- Closes the back of a robot arm's foot, over a circuit board and the cables that plug into it. It comes off whenever the arm is unplugged for carrying.
- Datum: the arm's upright axis on the plinth's top face; y to the rear, z up.
- Foot: its flat back lies at y = 99.5 at the plinth and leans forward by 1.5°. It is 120 wide at the plinth and 116 at its top, z = 75. Low down, up to z = 37, the foot's flange, 170 wide, stands 0.3 further back with the same lean.
- Above: the arm's cowl, which turns with the arm. With the arm facing forward it hangs down to z = 130 over the cover.
- Board: 106 wide, z = 4.5 to 70.5, rear face at y = 105.6.
- Cables rise through a slot in the plinth, 60 wide and from y = 124 to 144, and run up to y = 140.5.
- M4 threads under the plinth top at x = ±72, y = 114.
- Loads: knocks and the push of a hand.
- Indoors, in plain view; 120 a year.

At 120 a year I print this cover in ABS, then fill and paint it. It is a box open toward the foot and the plinth, with 2.5 mm walls. The outside is 116 mm wide and 75 mm high, so it carries on the line of the foot's top. Inside, that leaves 2.5 mm beside the board and 2 mm above it.

The back is bowed: y = 139 at the corners and 151 in the middle, where the cables need the depth. The front edge is cut to the foot's 1.5° lean with a 0.8 mm gap, 0.5 mm at the flange, so the cover lifts without rubbing on paint. With the arm facing forward, the cowl leaves it 55 mm to rise, too little to clear the board's top at z = 70.5. So lift it a little and draw it off to the rear; its open front lets the board and cables pass.

Two tabs, 12 mm wide and 2.4 mm thick, reach out at the sides to the M4 screws. They can be undone from above with the arm in place. The upper edges are rounded to 4 mm.

CAD program (OpenSCAD, mm):

```openscad
// Connector cover.

$fn = 96;
eps = 0.01;

FOOT_Z = 197.5;
CLEARANCE_M4 = 4.5;
DECK_T = 9.53;
PLINTH_Z = FOOT_Z + DECK_T;
REAR_TOP_SCREWS = [[-72, 114], [72, 114]];
FOOT_H = 86.5;
FOOT_BACK = 100;
BOX_HALF = 58;
BOX_BACK = 148;
BOX_TAB = 2.4;
BOX_BLEND = 4;

CAST_DRAFT = 1.5;  // degrees

wall = 2.5;
front = FOOT_BACK - 5;
height = FOOT_Z + FOOT_H - 2 - PLINTH_Z;

// A box between the given limits.
module block(x, y, z) {
    translate([min(x), min(y), min(z)])
        cube([abs(x[1] - x[0]), abs(y[1] - y[0]), abs(z[1] - z[0])]);
}

function arc(centre, r, from, to, steps, first = 0, last = 0) = [
    for (i = [first : steps - last])
        let (a = from + (to - from) * i / steps)
            centre + r * [cos(a), sin(a)]
];

// The outline w inside the cover's outer face; inset draws in its sides and bowed back.
module plan(w, inset = 0) {
    half = BOX_HALF - w;
    rise = 12;
    bow = (half * half + rise * rise) / (2 * rise);
    bow_y = BOX_BACK + 3 - w - bow;
    r = 6 - w;
    corner_x = half - r;
    corner_y = bow_y + sqrt(pow(bow - r, 2) - pow(corner_x, 2));
    turn = atan2(corner_y - bow_y, corner_x);

    polygon(concat(
        [[inset - half, front], [half - inset, front]],
        arc([corner_x, corner_y], r - inset, 0, turn, 24),
        arc([0, bow_y], bow - inset, turn, 180 - turn, 64, 1, 1),
        arc([-corner_x, corner_y], r - inset, 180 - turn, 180, 24)
    ));
}

// The cover's outside, with its top edge rounded along the sides and back.
module body() {
    steps = 24;
    hull()
        for (i = [0 : steps]) {
            a = 90 * i / steps;
            linear_extrude(height - BOX_BLEND * (1 - sin(a)))
                plan(0, BOX_BLEND * (1 - cos(a)));
        }
}

// All that lies in front of the drafted back of the foot's connector box, or of a plane
// so far behind it; z is where the foot's underside lies.
module box_seam(gap, z) {
    translate([0, FOOT_BACK - 0.3 + gap, z])
        rotate([CAST_DRAFT, 0, 0])
            translate([-BOX_HALF - 1, -20, -1])
                cube([2 * BOX_HALF + 2, 20, height - z + 10]);
}

difference() {
    union() {
        difference() {
            body();
            translate([0, 0, -eps])
                linear_extrude(height - wall + eps)
                    plan(wall);
            box_seam(0.8, FOOT_Z - PLINTH_Z);
        }
        for (p = REAR_TOP_SCREWS)
            block([sign(p.x) * (BOX_HALF - 1), p.x + sign(p.x) * 6],
                  [p.y - 6, p.y + 6],
                  [0, BOX_TAB]);
    }
    for (p = REAR_TOP_SCREWS)
        translate([p.x, p.y, -eps])
            cylinder(d = CLEARANCE_M4, h = BOX_TAB + 2 * eps);
}
```
